Our robot's tail floor has its underside 220 mm above ground. The stock swivel caster we buy is 190 mm high, with a 105 × 80 mm top plate and M8 bolts on an 80 × 60 mm pattern. Something has to fill the gap, or the tail will sag. The bolts go up through the caster's plate, your part, the floor and a backing plate. The caster carries 156 N at rest and three times that on bumps. In a turn the wheel may also be pushed sideways with 150 N at the ground. It is washed by rain and wet grass. We build 300 robots a year, so keep it simple.

The gap is 220 - 190 = 30 mm. One thick block would also fill it, but four sleeves round the bolts use far less metal. They are turned from 6061 bar, parted off and faced to 30 mm; equal length matters, because it keeps the swivel upright.

The bore is 9 mm for the M8 bolt. The bolts sit 10 mm from the long edges of the caster's plate, so 20 mm is the widest sleeve that still stands wholly on it, and width is what resists tilting.

A side push of 150 N acts 220 mm below the floor: 33 N m. Over the bolts' narrower spacing, 60 mm, that is 550 N on a pair of sleeves. Each has a face of 250 mm², so even on a bump this adds under 2 MPa. The bolts' clamping weighs more: 10 kN on one sleeve is 40 MPa, which 6061-T6 stands. It needs no coating.

The model, in CadQuery:

```python
"""Caster spacer. Makes up the stock caster's height."""

import cadquery as cq

TAIL_FLOOR = 220
CASTER_H = 190
CASTER_RISE = TAIL_FLOOR - CASTER_H
CLEAR = {3: 3.4, 4: 4.5, 5: 5.5, 6: 6.6, 8: 9}

inside = CLEAR[8]
outside = 20
length = CASTER_RISE

sleeve = (
    cq.Workplane("XY")
    .circle(outside / 2)
    .circle(inside / 2)
    .extrude(length)
)

result = sleeve
```
